- Carries a planet carrier and feeds it oil. Positions in mm from the front tip; length 240.
- Bushes: 25.10 at 2 to 12, 30.55 at 104 to 124, 21.60 at 216 to 226. The 30.55 bush slides on from the front.
- Clutch hub at 18 to 47: 26 teeth, module 1, 25 degrees, shift +1, bore 26.5, space 2.36 on the 26 circle.
- Carrier wall, soft S355, permanently joined: bore 44 H7 from 180.1 to 188.4; rear face at 189, 45.2 to 57.5 across; takes oil at 183.8.
- Thrust bearing 31 x 42 x 3.5, pressed on, rear face at 180.3. Another runs against a face at 196.
- Seal ring at the rear tip: 2 wide, 17.9 inside, in a 20 bore.
- 650 N m from hub to wall; 6,000 rpm; oil at 3 bar from the front tip to the rear.
- Splines can't be rolled here.
- 150,000 a year.

Bushes rub on this shaft and a wall is welded to it, so it is 16MnCr5, cold-forged, turned and hobbed, then carburised with the weld area masked, and its journals ground. The thrust faces are therefore only partly hard; the bearings bring their own races.

An 11 mm gallery runs right through, with a 60 degree centre at each end. The hob runs out in a neck of 25.4 mm, just below the 25.5 spline root. There the nominal shear is 209 MPa, the highest in the shaft; the 27.5 shank sees 163. The collar is 30.2 mm, so the 30.55 bush still passes.

The wall presses on a 44.06 h5 seat, 0.024 to 0.060 mm tight, and is welded against the 57.5 head. A groove round the seat, fed by a 3 mm cross hole, gives it oil at any angle. Holes of 1.5 mm oil the front and middle journals, and a pair opens just ahead of the rear one. The seal's groove is 17.2 across and 2.2 wide, which leaves the ring free to move.

CAD program (FreeCAD, mm):

```python
"""Shaft."""

import FreeCAD as App
import Part
from FreeCAD import Vector
from math import acos, atan, cos, degrees, pi, radians, sin, sqrt, tan

LENGTH = 240
FRONT_D, FRONT_END = 25.1, 13  # front journal
MAIN_D, MAIN_Z = 30.55, (102.8, 125.5)  # journal for the sun's bush
REAR_D, REAR_Z = 21.6, (215, 227.3)  # rear journal
SHANK_D, NECK_D, STUB_D, TIP_NECK_D, TIP_D = 27.5, 24.2, 21, 18.8, 19.6
COLLAR_D, COLLAR_Z, RAMP, BLEND_R = 30.2, (76, 81.5), 2.6, 6  # the sun's bush passes over the collar
SPLINE_D, SPLINE_Z = 28.05, (15, 47.7)  # involute spline with shortened tips, for the clutch hub
SPLINE = dict(module=1, teeth=26, pressure_angle=25, shift=1, backlash=0.24)  # flanks at 25.5 to 33 degrees, teeth thinned to the middle of their class
SPLINE_ROOT_D, SPLINE_ROOT_R, SPLINE_FORM_D = 25.5, 0.5, 26.1
RELIEF_D, RELIEF_Z, RELIEF_R = 25.4, (49.2, 56), 2  # the spline is hobbed, not rolled, and the hob runs out in this neck
SPACE_END = RELIEF_Z[0] + 0.4
OIL_GROOVE, SEAL_GROOVE = (23, 4, 7.5), (17.2, 235, 237.2)  # diameter, from, to
BOSS_D, BOSS_Z = 46, 196  # seat for the race of the next thrust bearing
HEAD_D, HEAD_Z = 57.5, (189, 192)  # the flange seats against this head and is welded to it, 6 deep
SEAT_BORE, SEAT_D, PILOT_D, PILOT_R = 44, 44.06, 31.05, 1  # press seats of the flange and of the thrust bearing
GALLERY_D, CENTRE_D = 11, 13  # oil gallery with a 60 degree centre at each end
OIL_HOLE_D, OIL_HOLE_SINK, OIL_HOLE_ANGLE = 1.5, 2.3, -36
OIL_HOLES = [(5.75, 0, OIL_GROOVE[0]), (5.75, 90, OIL_GROOVE[0]), (79, 0, COLLAR_D),
             (113, 0, MAIN_D), (123, 90, MAIN_D), (212, 0, STUB_D)]  # z, turn, diameter crossed
FLANGE_Z = 179.6
RECESS_Z = FLANGE_Z + 0.7
LOCK_Z = 183.8
FEED_GROOVE, FEED_HOLE_D = (SEAT_BORE - 3, LOCK_Z - 1.7, LOCK_Z + 1.7, 1), 3  # oil from the gallery to the flange
THRUST_W = 3.5


def turned(outline):
    """Revolves an outline of (diameter, z) corners about Z; a third number rounds its corner."""
    points = [Vector(d / 2, 0, z) for d, z, *_ in outline]
    corners = []
    for i, (point, corner) in enumerate(zip(points, outline)):
        if len(corner) == 3:
            radius = corner[2]
            back = (points[i - 1] - point).normalize()
            ahead = (points[(i + 1) % len(points)] - point).normalize()
            half = back.getAngle(ahead) / 2
            start = point + back * (radius / tan(half))
            end = point + ahead * (radius / tan(half))
            middle = point + (back + ahead).normalize() * (radius / sin(half) - radius)
            corners.append((start, middle, end))
        else:
            corners.append((point,))
    edges = []
    for corner, following in zip(corners, corners[1:] + corners[:1]):
        if len(corner) == 3:
            edges.append(Part.Arc(*corner).toShape())
        edges.append(Part.makeLine(corner[-1], following[0]))
    return Part.Face(Part.Wire(edges)).revolve(Vector(0, 0, 0), Vector(0, 0, 1), 360)


def groove(d, z0, z1, *radius):
    """What a grooving tool takes out, down to diameter d; a radius rounds its corners."""
    return turned([(d, z0, *radius), (d + 8, z0), (d + 8, z1), (d, z1, *radius)])


def pitch_radius(module, teeth, helix=0, **_):
    return module * teeth / cos(radians(helix)) / 2


def half_tooth(r, module, teeth, pressure_angle, shift, backlash, helix=0):
    """The angle from the middle of an involute tooth to its flank, at radius r."""
    pitch = pitch_radius(module, teeth, helix)
    slope = tan(radians(pressure_angle)) / cos(radians(helix))
    half = (pi * pitch / teeth + 2 * shift * module * slope - backlash) / (2 * pitch)
    roll = acos(min(pitch * cos(atan(slope)) / r, 1))
    return degrees(half + slope - atan(slope) - tan(roll) + roll)


def spline_flank(d):
    """Where a flank of the tooth space on +X crosses diameter d."""
    angle = radians(180 / SPLINE["teeth"] - half_tooth(d / 2, **SPLINE))
    return d / 2 * cos(angle), d / 2 * sin(angle)


def root_arc(start, end):
    """The rounding between root and flank, which bulges to the left of its chord."""
    chord = end - start
    sag = SPLINE_ROOT_R - sqrt(SPLINE_ROOT_R ** 2 - (chord.Length / 2) ** 2)
    left = Vector(-chord.y, chord.x, 0).normalize()
    return Part.Arc(start, (start + end) * 0.5 + left * sag, end).toShape()


def spline_space():
    """The tooth space on +X, open at both ends."""
    z = SPLINE_Z[0]
    flank = [spline_flank(d) for d in (SPLINE_FORM_D, SHANK_D, SPLINE_D + 0.5)]
    form, middle, top = [Vector(x, y, z) for x, y in flank]
    form2, middle2, top2 = [Vector(x, -y, z) for x, y in flank]
    root = Vector(SPLINE_ROOT_D / 2, 0, z)
    outline = Part.Wire([
        root_arc(root, form),
        Part.Arc(form, middle, top).toShape(),
        Part.makeLine(top, top2),
        Part.Arc(top2, middle2, form2).toShape(),
        root_arc(form2, root),
    ])
    return Part.Face(outline).extrude(Vector(0, 0, SPACE_END - SPLINE_Z[0]))


def shaft_hub(stock=0):
    """Outline of the seats for thrust bearing and flange, which are ground as one profile."""
    pilot, seat, face, head = PILOT_D + stock, SEAT_D + stock, RECESS_Z - stock / 2, HEAD_Z[0] - stock / 2
    return [(pilot, RECESS_Z - THRUST_W + stock), (pilot, face, PILOT_R), (seat - 1, face), (seat, face + 0.5),
            (seat, head - 0.4), (seat + 0.8, head), (HEAD_D, head)]


def shaft_front(stock=0):
    """Outline from the front tip to the head; stock is left on the ground diameters."""
    front, main = FRONT_D + stock, MAIN_D + stock
    return [(FRONT_D - 2, 0), (front, 1 + stock / 2), (front, FRONT_END - stock), (NECK_D, FRONT_END + 1),
            (NECK_D, SPLINE_Z[0]), (SPLINE_D, SPLINE_Z[0] + RAMP), (SPLINE_D, SPLINE_Z[1]),
            (RELIEF_D, RELIEF_Z[0], RELIEF_R), (RELIEF_D, RELIEF_Z[1] - RAMP, BLEND_R), (SHANK_D, RELIEF_Z[1]),
            (SHANK_D, COLLAR_Z[0] - RAMP, BLEND_R), (COLLAR_D, COLLAR_Z[0]),
            (COLLAR_D, COLLAR_Z[1]), (SHANK_D, COLLAR_Z[1] + RAMP, BLEND_R),
            (SHANK_D, MAIN_Z[0] - RAMP, BLEND_R), (main, MAIN_Z[0] + stock), (main, MAIN_Z[1] - stock), (SHANK_D, MAIN_Z[1] + RAMP),
            (SHANK_D, RECESS_Z - THRUST_W - 3, BLEND_R), *shaft_hub(stock)]


def shaft_rear(stock=0):
    """Outline from the rear tip to the head."""
    land, rear, boss = SEAL_GROOVE[1] - 1.2, REAR_D + stock, BOSS_Z + stock / 2
    return [(TIP_D - 3, LENGTH), (TIP_D, LENGTH - 1.5), (TIP_D, land), (TIP_NECK_D, land - 1.5), (TIP_NECK_D, REAR_Z[1] + 2.2),
            (rear, REAR_Z[1] - stock), (rear, REAR_Z[0] + stock), (STUB_D, REAR_Z[0] - 0.7), (STUB_D, boss, 1),
            (BOSS_D - 2 - stock, boss), (BOSS_D, BOSS_Z - 1), (BOSS_D, HEAD_Z[1] + 0.6), (BOSS_D + 1.2, HEAD_Z[1]),
            (HEAD_D - 1, HEAD_Z[1]), (HEAD_D, HEAD_Z[1] - 0.5)]


centre = (CENTRE_D - GALLERY_D) / 2 / tan(radians(30))
gallery = [(CENTRE_D, LENGTH), (GALLERY_D, LENGTH - centre), (GALLERY_D, centre), (CENTRE_D, 0)]
shaft = turned(shaft_front() + shaft_rear()[::-1] + gallery)
for sizes in (OIL_GROOVE, FEED_GROOVE, SEAL_GROOVE):
    shaft = shaft.cut(groove(*sizes))

space = spline_space()
shaft = shaft.cut([
    space.rotated(Vector(0, 0, 0), Vector(0, 0, 1), 360 * i / SPLINE["teeth"])
    for i in range(SPLINE["teeth"])
])

lead = 0.5  # the oil hole tools start this far outside the surface
sink = OIL_HOLE_SINK / 2 + lead  # radius and depth of the 90 degree countersink from there
for z, turn, d in OIL_HOLES:
    for side in (0, 180):
        angle = radians(OIL_HOLE_ANGLE + turn + side)
        outward = Vector(cos(angle), sin(angle), 0)
        start = outward * (d / 2 + lead) + Vector(0, 0, z)
        drill = Part.makeCylinder(OIL_HOLE_D / 2, (MAIN_D - GALLERY_D) / 2 + 1, start, -outward)
        countersink = Part.makeCone(sink, 0, sink, start, -outward)
        shaft = shaft.cut(drill.fuse(countersink))

shaft = shaft.cut(Part.makeCylinder(FEED_HOLE_D / 2, SEAT_D, Vector(SEAT_D / 2, 0, LOCK_Z), Vector(-1, 0, 0)))

result = shaft
Part.show(result)
```
